- Holds an upright 6,000 rpm spindle in two 15 × 32 × 9 bearings, and seals it where it enters a wet bowl. 150 a year.
- Datum: spindle axis, top of the drive plate. The plate has a recess 40 mm wide and 3 deep, whose floor backs the lower bearing, and four M5 threads on a 61 mm circle.
- Bearings: -3 to 6 and 118 to 127 mm, with a turning spacer of 19 mm between them. A wave spring 1.6 high sits under the upper outer ring.
- Shaft seal 28 × 38 × 7: 131 to 138. A spinning collar passes at 140.
- The bowl's 44.2 mm land, with two bracing set screws, lies at 112; its O-ring, 44 × 2.5, at 117. Both may stand 3 mm higher or lower.
- Loads: 58 N sideways at 173; belt pull of at least 168 N at -21.
- The top meets 2.38% TMAH and water.

One turned piece carries both bearings and the seal, so the seal's lip runs true wherever the welded bowl ends up. The bearings sit 121 mm apart. The side pull then puts 58 × 171.5 / 121 = 82 N on the upper one, and the belt 168 × 143 / 121 = 199 N on the lower.

A 39.96 mm spigot centres the housing in the plate, and a 74 × 8 mm flange takes the screws. The lower seat is open below, so the recess's floor holds that bearing.

The head is a straight 44 mm from 104 to 135 mm, so land and O-ring still meet it with the bowl 3 mm high or low. The set screws press below the upper seat, where the wall is 9.5 mm, and don't squeeze the bearing. Between flange and head the outside is 38 mm, around a 25 mm bore that clears the spacer by 3 mm.

The developer attacks bare aluminium, so the 6061 is nickel-plated.

CAD program (CadQuery, mm):

```python
"""Bearing housing. Its head stands through the bowl's collar and carries the spindle's seal, in line with the upper bearing."""

import cadquery as cq

LEAD_IN = 0.7
CLEAR = {2.5: 2.9, 3: 3.4, 4: 4.5, 5: 5.5, 6: 6.6, 8: 8.4}
BEARING_D = 32
BEARING_W = 9
SPIGOT_D, SPIGOT_H = 40, 3
HOUSING_D, HOUSING_WAIST, HOUSING_H, HOUSING_BORE, HOUSING_FLANGE_D, HOUSING_FLANGE_T, HOUSING_BOLT_R = 44, 38, 138, 25, 74, 8, 30.5
UPPER_BEARING_Z = 118
WAVE_H = 1.6
HOUSING_HEAD_Z = 104
BOWL_SEAL_D = 38
SEAL_W = 7


def turned(*corners):
    """Half a section about z, through corners (diameter, z)."""
    return cq.Workplane("XZ").polyline([(d / 2, z) for d, z in corners]).close()


spigot, lower, upper, seat = SPIGOT_D - 0.04, BEARING_W - SPIGOT_H, UPPER_BEARING_Z - WAVE_H, HOUSING_H - SEAL_W
housing = (
    turned((BEARING_D, 0.5 - SPIGOT_H), (BEARING_D + 1, -SPIGOT_H), (spigot - 1, -SPIGOT_H), (spigot, 0.5 - SPIGOT_H), (spigot, 0),
           (HOUSING_FLANGE_D, 0), (HOUSING_FLANGE_D, HOUSING_FLANGE_T), (HOUSING_WAIST, HOUSING_FLANGE_T),
           (HOUSING_WAIST, HOUSING_HEAD_Z - 10), (HOUSING_D, HOUSING_HEAD_Z), (HOUSING_D, HOUSING_H - 3), (HOUSING_D - 2, HOUSING_H),
           (BOWL_SEAL_D + LEAD_IN, HOUSING_H), (BOWL_SEAL_D, HOUSING_H - 1), (BOWL_SEAL_D, seat), (BEARING_D + 1, seat), (BEARING_D, seat - 0.5),
           (BEARING_D, upper), (HOUSING_BORE, upper), (HOUSING_BORE, lower), (BEARING_D, lower))
    .revolve(360, (0, 0), (0, 1))
    .edges(cq.selectors.BoxSelector((-HOUSING_WAIST / 2 - 1, -HOUSING_WAIST / 2 - 1, HOUSING_FLANGE_T - 1),
                                    (HOUSING_WAIST / 2 + 1, HOUSING_WAIST / 2 + 1, HOUSING_FLANGE_T + 1), boundingbox=True))
    .fillet(3)
    .copyWorkplane(cq.Workplane("XY", origin=(0, 0, HOUSING_FLANGE_T)))
    .polarArray(HOUSING_BOLT_R, 45, 360, 4)
    .hole(CLEAR[5])
)

result = housing
```
